A toothed belt turns the ball spline nut that rotates a robot's tool shaft, and this pulley sits on the nut's upper end. From that end face: the nut is 43.5 mm across with six M4 threads on a 36 mm circle, a 20 mm shaft passes through, screw heads on a 64 mm circle lie 4 mm below, and another pulley turns 19 mm above. The 3GT belt has 92 teeth, is 20 mm wide and comes from an 18-tooth pinion 63.3 mm away, whose flanges guide it; it is lowered over this pulley from above, inside a 77 mm bore. Peak torque is 10.5 N m, and 1,000 pulleys are needed a year.

Belt length, pinion and distance together fix 74 teeth. With the belt on, the pulley measures about 72.5 mm, which leaves some 2 mm to the surrounding bore. Toothed 6061 stock is turned to length, so no teeth need cutting.

The belt wants 21 mm of teeth with 0.5 mm to spare at each edge, but only 19 mm is free above the nut. A rim therefore reaches 3 mm down round the nut's end. It centres the pulley there and still clears the screw heads by 1 mm. The top ends at 18 mm, 1 mm below the other pulley.

There are no flanges, because the belt must slide on from above. Six M4 screws are sunk 0.5 mm below the top. At 3 kN each, their friction holds 6 × 3,000 × 0.15 × 0.018 = 49 N m, well over the 10.5 N m peak. The bore is 22 mm, 1 mm clear of the shaft all round.

The model, in CadQuery:

```python
"""Spline nut pulley."""

import math
import cadquery as cq

CLEAR = {3: 3.4, 4: 4.5, 5: 5.5, 6: 6.6, 8: 9}
SINK = {3: 6.2, 4: 7.5, 8: 14}
LEAD_IN = 0.5

NUT_D = 43.5
NUT_FACE_CIRCLE = 18
NUT_BOLTS = 6
BELT_PITCH = 3
BELT_LINE = 0.38
FLANK_R, FLANK_OFFSET, CROWN_R, TIP_R, TOOTH_PLAY = 1.52, 0.61, 0.85, 0.25, 0.02  # the 3GT tooth; a groove is larger by the play
PINION = 18
SECOND_BELT = dict(teeth=92, small=PINION, large=74, width=20, z=19.5, pull=270)
BELT_ROOM = 0.5


def pitch_r(teeth):
    return teeth * BELT_PITCH / math.pi / 2


def tip_r(teeth):
    return pitch_r(teeth) - BELT_LINE


def tooth_span(belt):
    return belt["z"] - BELT_ROOM, belt["z"] + belt["width"] + BELT_ROOM


SPLINE_TOP = 22
PULLEY_BORE = 22
PULLEY_RIM = 3
PULLEY_SINK = 4.5


def toward(centre, point, radius):
    """The point of a circle that lies in the direction of another point."""
    d = math.dist(centre, point)
    return tuple(c + (p - c) * radius / d for c, p in zip(centre, point))


def arc_middle(centre, radius, p, q):
    return toward(centre, ((p[0] + q[0]) / 2, (p[1] + q[1]) / 2), radius)


def tooth_form(teeth, play=0):
    """One groove on the x axis: ends and middles of its arcs, from tip to tip."""
    tip = tip_r(teeth)
    flank_r, crown_r = FLANK_R + play, CROWN_R + play
    flank = (tip, -FLANK_OFFSET)
    crown = (tip - math.sqrt((flank_r - crown_r) ** 2 - FLANK_OFFSET**2), 0)

    # the rounding between the flank and the tip circle
    a, b, d = tip - TIP_R, flank_r + TIP_R, math.hypot(*flank)
    angle = math.atan2(flank[1], flank[0]) + math.acos((a**2 + d**2 - b**2) / (2 * a * d))
    corner = (a * math.cos(angle), a * math.sin(angle))

    land_end = toward((0, 0), corner, tip)
    flank_top = toward(flank, corner, flank_r)
    flank_root = toward(flank, crown, flank_r)
    side = [
        land_end,
        arc_middle(corner, TIP_R, land_end, flank_top),
        flank_top,
        arc_middle(flank, flank_r, flank_top, flank_root),
        flank_root,
    ]
    return [(x, -y) for x, y in side] + [(crown[0] - crown_r, 0)] + side[::-1]


def pulley_stock(teeth, z0, z1):
    """A toothed bar."""
    step = math.pi / teeth
    groove = tooth_form(teeth, TOOTH_PLAY)
    groove.append((tip_r(teeth) * math.cos(step), tip_r(teeth) * math.sin(step)))
    points = []
    for k in range(teeth):
        c, s = math.cos(2 * step * k), math.sin(2 * step * k)
        points += [(x * c - y * s, x * s + y * c) for x, y in groove]

    section = cq.Workplane("XY", origin=(0, 0, z0)).moveTo(*points[0])
    for k in range(0, len(points), 2):
        section = section.threePointArc(points[k + 1], points[(k + 2) % len(points)])
    return section.close().extrude(z1 - z0)


SPLINE_PULLEY_L = tooth_span(SECOND_BELT)[1] - SPLINE_TOP
belt = SECOND_BELT
length = SPLINE_PULLEY_L

# z = 0 is the face that lies on the nut; a rim reaches over the nut's end
pulley = (
    pulley_stock(belt["large"], -PULLEY_RIM, length)
    .faces(">Z").workplane(origin=(0, 0, length)).hole(PULLEY_BORE)
    .faces("<Z").workplane(origin=(0, 0, -PULLEY_RIM)).hole(NUT_D, PULLEY_RIM)
)
pulley = pulley.edges(cq.selectors.NearestToPointSelector((0, 0, -PULLEY_RIM))).chamfer(LEAD_IN)
pulley = pulley.edges(cq.selectors.NearestToPointSelector((0, 0, length))).chamfer(LEAD_IN)

result = (
    pulley.faces(">Z").workplane(origin=(0, 0, length))
    .polarArray(NUT_FACE_CIRCLE, 0, 360, NUT_BOLTS)
    .cboreHole(CLEAR[4], SINK[4], PULLEY_SINK)
)
```
